- Side wall of a robot's hollow upper arm, between a 10 mm floor and a 6 mm roof that lie 164 mm apart.
- Datum: the elbow's axis and the floor's top. Floor and roof are 240 mm wide, end in a half circle of 120 mm radius round the elbow, and run back 684 mm to a flange.
- Screw ends stand up through the floor on a 204 mm circle round the elbow, M8.
- Loads at the elbow: 2.1 kN down, and 1.6 kN·m that twists or bends the arm as the forearm swings. Slewing bends it sideways by up to 2.4 kN·m at the flange.
- Eight lines enter through the right side, seen from the flange toward the elbow, 580 mm back from the elbow and 105 mm up, as a flat bundle 66 × 16 mm. Their plugs, up to 32 mm across, are already fitted. A slit rubber grommet, made for a slot of 78 × 40 mm with round ends, goes in round the lines afterwards.
- Sixty a year, in bran dust.

The load twists the arm and bends it both ways. A closed box carries all of that, so the wall should run round the elbow without a joint. I cut one strip of 4 mm S355 by laser and roll it into a U: two straight sides and a half circle of 120 mm outside radius. It follows the edges of floor and roof, and the screw ends stay 10 mm clear inside.

The twist gives 1.6 × 10⁶ / (2 × 236 × 172 × 4) = 5 MPa of shear, and the downward load adds under 2 MPa. Bending at the flange comes to about 20 MPa.

The lines come in through a slot of 78 × 40 mm with round ends, long enough for the bundle and wide enough for the plugs. The grommet then narrows it to the flat bundle, keeps most of the dust out and holds the lines off the cut edge. Some dust still gets in through the gaps between the round lines. The slot lies lengthwise, so 124 mm of the wall's 164 mm height remains and the shear there is still below 10 MPa.

The model, in CadQuery:

```python
"""Arm wall."""

import cadquery as cq

UPPER_ARM = 1100
SLOT_L = 78
SLOT_W = 40
FACE_Y = 380
FACE_T = 18
ROOT_Y = FACE_Y + 2 * FACE_T
ARM_R, ARM_Z, ARM_H, ARM_FLOOR_T, ARM_WALL_T, ARM_ROOF_T = 120, 1230, 180, 10, 4, 6
ARM_SLOT_Y = 520
ARM_SLOT_Z = 1345
ARM_L = UPPER_ARM - ROOT_Y


def make_arm_wall():
    h = ARM_H - ARM_FLOOR_T - ARM_ROOF_T
    inner_r = ARM_R - ARM_WALL_T
    wall = (
        cq.Workplane("XY")
        .moveTo(-ARM_L, -ARM_R)
        .lineTo(0, -ARM_R)
        .threePointArc((ARM_R, 0), (0, ARM_R))
        .lineTo(-ARM_L, ARM_R)
        .lineTo(-ARM_L, inner_r)
        .lineTo(0, inner_r)
        .threePointArc((inner_r, 0), (0, -inner_r))
        .lineTo(-ARM_L, -inner_r)
        .close()
        .extrude(h)
    )
    slot = (
        cq.Workplane("XZ")
        .center(ARM_SLOT_Y - UPPER_ARM, ARM_SLOT_Z - ARM_Z - ARM_FLOOR_T)
        .slot2D(SLOT_L, SLOT_W)
        .extrude(ARM_R)
    )
    return wall.cut(slot)


result = make_arm_wall()
```
